Under the arm of a garden chair, a rail ties the leaning back to the top of the front leg, 400 a year for the right side. From the leg's centreline at the arm's underside, measuring along that underside, the leg is 78 wide with a recess 8 deep in its outer face, from its rear edge to 24 mm ahead and 50 mm down; an 18 mm bracket covers the recess from 6 to 24 mm ahead, its 4 mm screw crossing 27 mm down at 22 degrees. The arm's 8 mm dowels, sunk 19, come 100, 280 and 460 mm back; the back meets the inner face with an M6 bolt 498 back and 25 down and a 10 mm peg, standing out 11, at 511 and 30, pulling 592 N on a line that passes 190 mm from the recess's mid-height at the leg's rear edge.

The pull bends the rail most where it leaves the leg: 592 × 0.19 = 113 N m. Teak 25 thick and 50 deep there sees 11 MPa, and about 13 at the first dowel hole, before any help from the arm. The depth falls only to 46 at the rear, where bolt and peg need wood round them.

The front fills the recess, so its shoulders and a wide glue face hold the corner. A plugged screw adds to this. Ahead of the bracket's rear face only a tongue 8 thick and 18 long runs on, level with the leg, and the bracket's screw pins it.

The rear end is cut aslant, 14 mm over its height. The peg hole is 12 deep with 0.2 mm of play, since the peg has to slide in on site. The bolt gets a 6.5 hole and a recess for its head.

A router cuts the outline and the tongue, and a jig places the holes.

The model, in CadQuery:

```python
"""Right arm rail."""

from math import cos, radians, sin, tan
import cadquery as cq

EASE = 2
CORNER_R = 4
POCKET_R = 7  # in the corner of a routed recess
FIT = 0.2  # play of a joint; the glued ones are degreased and take epoxy
LEG_X = 853
LEG_H = 569.5
LEG_LEAN = 5.5
LAP = 8  # the arm rail is let into the leg's top, and its tongue runs on behind the bracket
ARM_SLOPE = 4
ARM_RAIL_REAR, ARM_RAIL_RAKE, ARM_RAIL_FRONT_H, ARM_RAIL_REAR_H = -541, 14, 50, 46
BRACKET_X, BRACKET_T, BRACKET_H, BRACKET_TOE_H = 15, 18, 120, 8
RAIL_SCREW_AT, TONGUE_SCREW_DOWN = (-11, -27), 48
ARM_RAIL_T, BRACKET_TOE, BRACKET_SLOPE = 25, 18, 22
RAIL_DOWELS_X = (-100, -280, -460)
BACK_AT = (460, 223)
BACK_LEAN = 25.3
MIDDLE_RAIL_HEIGHT = 326
MIDDLE_PEG_DEPTH = -33
BOLT_HOLE, BOLT_RECESS_D, BOLT_RECESS = 6.5, 15, 2
ARM_BOLT_DEPTH = -19
SCREW_HEAD_D = 8
HEAD_HOLE = 8.1
SCREW_HOLE = 4.5
SIDE_SCREW_L = 35
LEG_BITE = 18
DOWEL_D, DOWEL_L, DOWEL_OUT, DOWEL_ROOM = 8, 30, 11, 1  # out: what stands out of the piece that takes it first
PEG_D = 10  # a stouter dowel, glued at one end only
PLUG_D = 9.5  # cut from face grain, tapped home in glue, and sanded level
PLUG_L = 5


def side(x=0, z=0, angle=0):
    """A place on the sitter's right, seen from that side: its z points outward."""
    return cq.Location((x, z, 0), (0, 0, 1), angle)


def bracket_reach(down):
    return BRACKET_TOE + (BRACKET_H - BRACKET_TOE_H - down) * tan(radians(BRACKET_SLOPE))


def leg_middle(z):
    return LEG_X - z * tan(radians(LEG_LEAN))


ARM_RAIL = side(leg_middle(LEG_H), LEG_H, ARM_SLOPE)
BACK = side(*BACK_AT, 90 + BACK_LEAN)


def middle_rail_point(depth):
    """A point at the middle back rail's end, in the arm rail's own x and y."""
    place = ARM_RAIL.inverse * BACK * cq.Location((MIDDLE_RAIL_HEIGHT, -depth, 0))
    return place.toTuple()[0][:2]


ARM_BOLT = middle_rail_point(ARM_BOLT_DEPTH)
MIDDLE_PEG = middle_rail_point(MIDDLE_PEG_DEPTH)
DOWEL_BORE = DOWEL_L - DOWEL_OUT + DOWEL_ROOM
TONGUE_JOINT_Y = (bracket_reach(TONGUE_SCREW_DOWN) + LAP) * tan(radians(BRACKET_SLOPE)) - TONGUE_SCREW_DOWN
SINK_RIM = (HEAD_HOLE - SCREW_HEAD_D) / 2  # from a screw's head up to where its countersink begins
SINK_Z = SIDE_SCREW_L - LEG_BITE + SINK_RIM

front = BRACKET_X + BRACKET_T / 2
rear_corner = (ARM_RAIL_REAR + ARM_RAIL_RAKE, -ARM_RAIL_REAR_H)
front_corner = (front, -ARM_RAIL_FRONT_H)

rail = (
    cq.Workplane("XY")
    .polyline([(ARM_RAIL_REAR, 0), rear_corner, front_corner, (front, 0)])
    .close()
    .extrude(ARM_RAIL_T)
)
for corner, radius in ((rear_corner, CORNER_R), (front_corner, POCKET_R)):
    nearest = cq.selectors.NearestToPointSelector((*corner, ARM_RAIL_T / 2))
    rail = rail.edges("|Z").edges(nearest).fillet(radius)
rail = rail.faces("|Z").edges("not >Y").fillet(EASE)

# leaves the tongue
rail = rail.cut(
    cq.Workplane("XY", origin=(BRACKET_X - BRACKET_T / 2, 0, LAP))
    .box(2 * BRACKET_T, BRACKET_H, ARM_RAIL_T, centered=(False, True, False))
)

slope = radians(BRACKET_SLOPE)
tongue_plane = cq.Plane(
    origin=(BRACKET_X, TONGUE_JOINT_Y, 0), xDir=(1, 0, 0), normal=(0, -sin(slope), cos(slope))
)
rail = rail.cut(cq.Workplane(tongue_plane).circle(SCREW_HOLE / 2).extrude(ARM_RAIL_T, both=True))

inner = cq.Workplane("XY")
outer = cq.Workplane("XY", origin=(0, 0, ARM_RAIL_T))
sink = cq.Workplane("XY", origin=(0, 0, SINK_Z))
top = cq.Workplane("XZ")

rail = (
    rail.copyWorkplane(inner)
    .pushPoints([MIDDLE_PEG])
    .circle((PEG_D + FIT) / 2)
    .cutBlind(DOWEL_OUT + DOWEL_ROOM)
)
rail = rail.copyWorkplane(outer).pushPoints([ARM_BOLT]).cboreHole(BOLT_HOLE, BOLT_RECESS_D, BOLT_RECESS)
rail = rail.copyWorkplane(outer).pushPoints([RAIL_SCREW_AT]).hole(PLUG_D, PLUG_L)
rail = rail.copyWorkplane(outer).pushPoints([RAIL_SCREW_AT]).hole(HEAD_HOLE, ARM_RAIL_T - SINK_Z)
rail = rail.copyWorkplane(sink).pushPoints([RAIL_SCREW_AT]).cskHole(SCREW_HOLE, HEAD_HOLE, 90)
rail = (
    rail.copyWorkplane(top)
    .pushPoints([(x, ARM_RAIL_T / 2) for x in RAIL_DOWELS_X])
    .circle(DOWEL_D / 2)
    .cutBlind(DOWEL_BORE)
)

result = rail
```
